The fixed part of a small outrunner motor for a drone holds its stator and both shaft bearings, and bolts to the arm. Taking heights from the arm's top face, four M2 screws on a 12 mm circle enter it by 2.8 mm; the stator has a 6.64 mm bore and stands from 5.2 to 13.2 mm, with winding ends down to 3.9 mm outside a radius of 4.2 mm; and the two bearings, 2 x 5 x 2.5 mm, have their outer faces at 0 and 13.2 mm. The rotor turns at up to 40,000 rpm with its rim 4.1 mm above the arm, and pulls upward on the lower bearing with 4.6 N. The yearly need is 8,000.

Both bearings must share one axis at 40,000 rpm, so the base is a turned piece of 6061-T6 with a central tube, and its feet are milled afterwards. The bearing seats are 4.99 mm, held to JS6, for a light press. Between them the bore narrows to 4.2 mm and forms two shoulders. The rotor's pull presses the lower bearing against its shoulder, so the press fit doesn't carry thrust.

The tube is 6.6 mm outside. That leaves 0.02 mm all round for the stator's glue and 0.8 mm of wall at the upper bearing. A step of 7.8 mm diameter stops the stator at 5.2 mm and stays inside the winding ends.

Four round-ended feet, 3.7 mm wide, reach only as far as the screws need. At 3 mm high they take the whole 2.8 mm of thread and stay 0.9 mm below the windings. Tapers 0.3 mm deep, which open each seat by 0.15 mm a side, lead the bearings in.

The part in OpenSCAD (millimetres):

```openscad
// Motor base.

$fn = 96;

FOOT_PCD = 12;  // 4 x M2 on a 12 mm circle, the standard foot of this size
FOOT_D = 3.7;
FOOT_H = 3;
BASE_HUB_D = 8.6;
BASE_FILLET = 2.5;
BEARING_W = 2.5;
BEARING_SEAT = 4.99;
TUBE_D = 6.6;
TUBE_BORE = 4.2;
STATOR_SEAT_D = 7.8;
STATOR_H = 8;
STATOR_Z = 5.2;
STATOR_TOP = STATOR_Z + STATOR_H;
LEAD_IN = 0.3;

mouth = BEARING_SEAT + LEAD_IN;
upper = STATOR_TOP - BEARING_W;
eps = 0.01;

// A solid turned about Z from corners [diameter, z].
module turned(profile) {
    rotate_extrude()
        polygon([for (c = profile) [c[0] / 2, c[1]]]);
}

module cross() {
    offset(r = -BASE_FILLET) offset(delta = BASE_FILLET) {
        circle(d = BASE_HUB_D);
        for (angle = [45, -45])
            rotate(angle)
                hull()
                    for (side = [-1, 1])
                        translate([side * FOOT_PCD / 2, 0])
                            circle(d = FOOT_D);
    }
}

difference() {
    union() {
        linear_extrude(FOOT_H)
            cross();
        cylinder(d = STATOR_SEAT_D, h = STATOR_Z);
        turned([[0, 0], [TUBE_D, 0], [TUBE_D, STATOR_TOP - LEAD_IN],
                [TUBE_D - 2 * LEAD_IN, STATOR_TOP], [0, STATOR_TOP]]);
    }

    turned([[0, -eps], [mouth, -eps], [mouth, 0], [BEARING_SEAT, LEAD_IN],
            [BEARING_SEAT, BEARING_W], [TUBE_BORE, BEARING_W],
            [TUBE_BORE, upper], [BEARING_SEAT, upper],
            [BEARING_SEAT, STATOR_TOP - LEAD_IN], [mouth, STATOR_TOP],
            [mouth, STATOR_TOP + eps], [0, STATOR_TOP + eps]]);

    for (angle = [45 : 90 : 315])
        rotate(angle)
            translate([FOOT_PCD / 2, 0, -eps])
                cylinder(r = 1, h = FOOT_H + 2 * eps);  // M2
}
```
